Each drive link in our clamp's toggle needs a pin at both ends. Just before the clamp locks, a link carries an estimated 210 kN. It happens 80 times an hour.

Measure from the middle of the link. Its eye has a 45 mm bore and reaches 55 mm to each side; the pin is held still in it. Beyond it, from 56 to 106 mm on both sides, the pin turns by up to 73 degrees in hardened steel bushes of 45 mm bore, with a 6 mm oil groove at mid-length.

An M12 set screw comes through the eye at the middle, square to the pin. Its dog is 8.5 mm in diameter and 6 mm long, and it has to keep the pin from turning or sliding out. Oil comes to one end of the pin through an M8 x 1 union and must feed both bushes. Plan for 240 pins a year.

Two planes share the link's force, one at each side of the eye. At 45 mm, less a 7 mm oil hole, each has about 1,550 mm²: 105,000 N / 1,550 mm² = 68 MPa. In the bushes the pressure is 105,000 N / (45 x 44 mm) = 53 MPa on a surface that rocks and never turns fully. That needs a hard pin, so it is turned from 42CrMo4, induction hardened and ground, with 0.08 mm of play.

Bending is harder on it than shear. With the load spread evenly along the eye and the bushes, the pin's middle takes 105,000 N x (81 - 27.5) mm = 5.6 kN m. On a section modulus of about 8,900 mm³ that makes 630 MPa, and tempered 42CrMo4 of this size yields at about 650 MPa. The true stress is lower, because the pin bows and the load moves toward the eye's ends, but the reserve is small. So the bar is quenched and tempered first, and the hardened skin must run through the middle as well as the bushes. Its life in bending is still to be proved.

The length is 212 mm, so the pin fills both bushes and ends flush with them.

At the middle a small flat and a hole 7 mm deep take the set screw's dog. It locks the pin both ways without a head or a plate outside. The hole lies 55 mm from either shear plane. The pin bends most there, but the screw also stands square to the link's length, so the hole sits where bending hardly pulls on it.

Oil runs along the 7 mm hole from one end and leaves by two 4 mm holes, 81 mm from the middle, at the bushes' grooves.

The part in CadQuery (millimetres):

```python
"""Small pin."""

import cadquery as cq

PLAY = 0.08  # running fits, off the shaft
LUBE_PORT = (8, 1)
LUBE_WAY = 7
PIN_D = 80
SMALL_PIN_D = 45
SMALL_BUSH_L = 50
CHEEK = (56, 166)
SMALL_PIN_FLAT = 21
PIN_DOG = (8.5, 6)
SMALL_PIN_END = CHEEK[0] + SMALL_BUSH_L


def port_depth(thread):
    return round(thread[0] / 2 + 3 * thread[1] + 4)


def pin_oilways(body, end, bush):
    """From a port in the pin's lower end to the middle of both bushes."""
    drillings = (
        cq.Workplane("XZ")
        .pushPoints([(0, -bush), (0, bush)])
        .circle(4 / 2)
        .extrude(-PIN_D)
    )
    return (
        body.faces("<Z").workplane(origin=(0, 0, -end))
        .hole(LUBE_WAY, end + bush + 5)
        .faces("<Z").workplane(origin=(0, 0, -end))
        .hole(LUBE_PORT[0], port_depth(LUBE_PORT))
        .cut(drillings)
    )


pin = (
    cq.Workplane("XY")
    .circle((SMALL_PIN_D - PLAY) / 2)
    .extrude(SMALL_PIN_END, both=True)
    .faces("<Z or >Z")
    .edges()
    .chamfer(2)
)

# for the set screw and its dog
flat = (
    cq.Workplane("XZ", origin=(0, SMALL_PIN_FLAT, 0))
    .rect(40, 16)
    .extrude(-(SMALL_PIN_D - SMALL_PIN_FLAT))
)
dog_bottom = SMALL_PIN_FLAT - PIN_DOG[1] - 1
dog = (
    cq.Workplane("XZ", origin=(0, dog_bottom, 0))
    .circle(PIN_DOG[0] / 2)
    .extrude(-(SMALL_PIN_D - dog_bottom))
)
pin = pin.cut(flat).cut(dog)

pin = pin_oilways(pin, SMALL_PIN_END, CHEEK[0] + SMALL_BUSH_L / 2)

result = pin
```
